Conditioned air, at most 29 m³ a minute, must cross the 600 mm gap between the two towers of a cabinet, right under the roof and against the rear wall, in a removable top section. Measured forward from the inside of the rear wall and down from the roof, each tower's side wall has a window from 16 to 256 mm and from 16 to 283 mm; another port in one of those walls begins at 296 mm and must stay free, and nothing may hang below the top section's lower edge at 328 mm. Rear wall and roof are steel sheet that may serve as part of the duct, and we need 120 a year.

Two sides of the duct are there already, the rear wall and the roof. Only a floor and a front are missing, and a single fold makes both from one sheet. I cut it by laser from 2 mm DC01, fold it and weld it in; a closed duct would double the walls for nothing.

The length is 600 mm, from tower to tower. The front's outer face stands 266 mm from the rear wall. Its inner face clears the windows by 8 mm, and 30 mm remain to the other port.

The floor's underside is 323 mm below the roof, 5 mm above the edge of the top section, so the section can be set down without resting on it. Inside, the duct measures 264 x 321 mm, more than the 240 x 267 mm windows. Even if all the air took this way, it would move at only 0.48 / 0.085 = 5.7 m/s.

The part in FreeCAD (millimetres):

```python
"""Cross duct.

The origin is the outer corner of the fold; x points forward, y up and z along the gap.
The inside of the rear wall is at x = -266, and the underside of the roof at y = 323.
"""

import math

import FreeCAD as App
import Part
from FreeCAD import Vector

SHEET = 2

WIDTH, CABINET_DEPTH, CABINET_HEIGHT = 1900, 700, 2450
TOWER = 650
FAR_TOWER = WIDTH - TOWER
EAVES = CABINET_HEIGHT - SHEET
WALL = 2 * SHEET  # the rear wall is two sheets thick
BACK = WALL - CABINET_DEPTH
CROSS_DUCT_X = -430
CROSS_DUCT_Z = 2125

left = BACK - CROSS_DUCT_X
top = EAVES - CROSS_DUCT_Z
width = FAR_TOWER - TOWER

# The inside radius is one thickness.
inner = SHEET
outer = inner + SHEET
centre = Vector(-outer, outer, 0)
diagonal = Vector(math.sqrt(0.5), -math.sqrt(0.5), 0)

a = Vector(left, 0, 0)
b = Vector(-outer, 0, 0)
c = Vector(0, outer, 0)
d = Vector(0, top, 0)
e = Vector(-SHEET, top, 0)
f = Vector(-SHEET, outer, 0)
g = Vector(-outer, SHEET, 0)
h = Vector(left, SHEET, 0)

section = Part.Wire([
    Part.LineSegment(a, b).toShape(),
    Part.Arc(b, centre + diagonal * outer, c).toShape(),
    Part.LineSegment(c, d).toShape(),
    Part.LineSegment(d, e).toShape(),
    Part.LineSegment(e, f).toShape(),
    Part.Arc(f, centre + diagonal * inner, g).toShape(),
    Part.LineSegment(g, h).toShape(),
    Part.LineSegment(h, a).toShape(),
])

result = Part.Face(section).extrude(Vector(0, 0, width))
Part.show(result)
```
